Four of these stand under a portable test instrument that is set up on floors, asphalt and hard ground.
- 160 a year.
- Each screws onto an M10 stud and is locked from above by a jam nut, 16 across flats and 5 high.
- At the lowest setting the instrument's base plate is 36 mm above the ground. The jam nut and another nut, 8.4 high, must fit in between as well.
- The stud stands 30 mm from the plate's edges, and the pad should not stick out beyond them.
- The instrument weighs 510 N with its load. On uneven ground one pad may briefly take all of it, at no more than 1 MPa on the ground.
- It must stand without rocking, and live with wet and grit.

Under the two nuts 22.6 mm of height remains, and the pad uses 22. It is turned from 303 stainless, which cuts well and needs no coating that grit would scrape off.

The foot is 48 mm across, inside the 60 that the plate's edges allow. Its sole is relieved by 2 mm over the middle 30 mm, so it stands on a rim and a small stone or bump under the centre doesn't make it rock. The rim still has 955 mm², so 510 N gives 0.53 MPa.

Above an 8 mm cylindrical edge the pad tapers to 30 mm, which saves weight and leaves a full seat for the jam nut. The M10 thread runs through the 20 mm above the relief, so it can be tapped from either side.

The part in FreeCAD (millimetres):

```python
"""Foot pad."""

import FreeCAD as App
import Part
from FreeCAD import Vector


def chamfered(profile):
    """The corners (r, z) of a turned profile; a third number chamfers that corner."""
    points = []
    for before, here, after in zip(profile[-1:] + profile, profile, profile[1:] + profile[:1]):
        corner = Vector(here[0], 0, here[1])
        if len(here) > 2:
            for p in (before, after):
                points.append(corner + (Vector(p[0], 0, p[1]) - corner).normalize() * here[2])
        else:
            points.append(corner)
    return points


def turn(profile):
    """Revolves a profile about z."""
    points = chamfered(profile)
    face = Part.Face(Part.makePolygon(points + points[:1]))
    return face.revolve(Vector(0, 0, 0), Vector(0, 0, 1), 360)


FOOT_D = 48
FOOT_TOP_D = 30
FOOT_RIM = 8
FOOT_HIGH = 22
FOOT_PAD = [(5, 2), (15, 2), (15, 0), (FOOT_D / 2, 0, 1), (FOOT_D / 2, FOOT_RIM), (FOOT_TOP_D / 2, FOOT_HIGH), (5, FOOT_HIGH)]

pad = turn(FOOT_PAD)

result = pad
Part.show(result)
```
